- Keeps a timing pulley on a motor shaft, pressed against the shaft's shoulder.
- Datum: the pulley's outer face, z = 0, outward positive.
- Shaft: 22 h6, standing 5.5 mm out of the pulley, with an M5 thread 12 mm deep in its end.
- Pulley: steel, 22 mm bore with a keyway, hub 45 mm in diameter.
- Axial load 343 N; turns at up to 3000 r/min.
- Must come off with one spanner when the pulley is changed.
- 10,000 a year.

The shaft stands proud of the pulley, so a flat washer would clamp the shaft and leave the pulley loose. The retainer is therefore a cup that reaches over the shaft end.

Its bore is 6 mm deep over a 5.5 mm stub. The remaining 0.5 mm ensures that the screw's force goes into the pulley. At 22.2 mm the bore slips over the shaft and keeps the cup central at speed.

The outside is 34.5 mm, which gives a broad ring of contact on the hub. The total length of 11.5 mm leaves a floor of 5.5 mm under the screw. An M5 × 16 hexagon screw on 2.2 mm of washers then has 16 − 2.2 − 5.5 − 0.5 = 7.8 mm in the shaft, about one and a half diameters.

It is a plain round part, turned from free-cutting bar and blackened.

CAD program (CadQuery, mm):

```python
"""Retainer.

Here z = 0 is its outer face, under the washers, and z runs inward: the pulley's outer face, the brief's datum, lies at z = 11.5.
SHAFT_END and PULLEY_Z are measured from the motor's flange; only their difference, the 5.5 mm stub, is used.
"""

import cadquery as cq

SHAFT_END = -58
SHAFT_END_D = 22
CLEARANCE = {2.5: 2.9, 3: 3.4, 4: 4.5, 5: 5.5, 6: 6.6}
PULLEY_Z = -52.5
RETAINER_D = 34.5
RETAINER_L = 11.5

RETAINER_FLOOR = RETAINER_L - (PULLEY_Z - SHAFT_END) - 0.5
RETAINER_OUTSIDE = [(RETAINER_D / 2 - 0.3, RETAINER_L), (RETAINER_D / 2, RETAINER_L - 0.3), (RETAINER_D / 2, 0.4), (RETAINER_D / 2 - 0.4, 0)]
RETAINER_BORE = [(SHAFT_END_D / 2 + 0.6, RETAINER_L), (SHAFT_END_D / 2 + 0.1, RETAINER_L - 0.5), (SHAFT_END_D / 2 + 0.1, RETAINER_FLOOR)]

retainer = (
    cq.Workplane("XZ")
    .polyline([*RETAINER_OUTSIDE, (0, 0), (0, RETAINER_FLOOR), *RETAINER_BORE[::-1]])
    .close()
    .revolve(360, (0, 0), (0, 1))
    .cut(cq.Workplane("XY").circle(CLEARANCE[5] / 2).extrude(RETAINER_L))
)

result = retainer
```
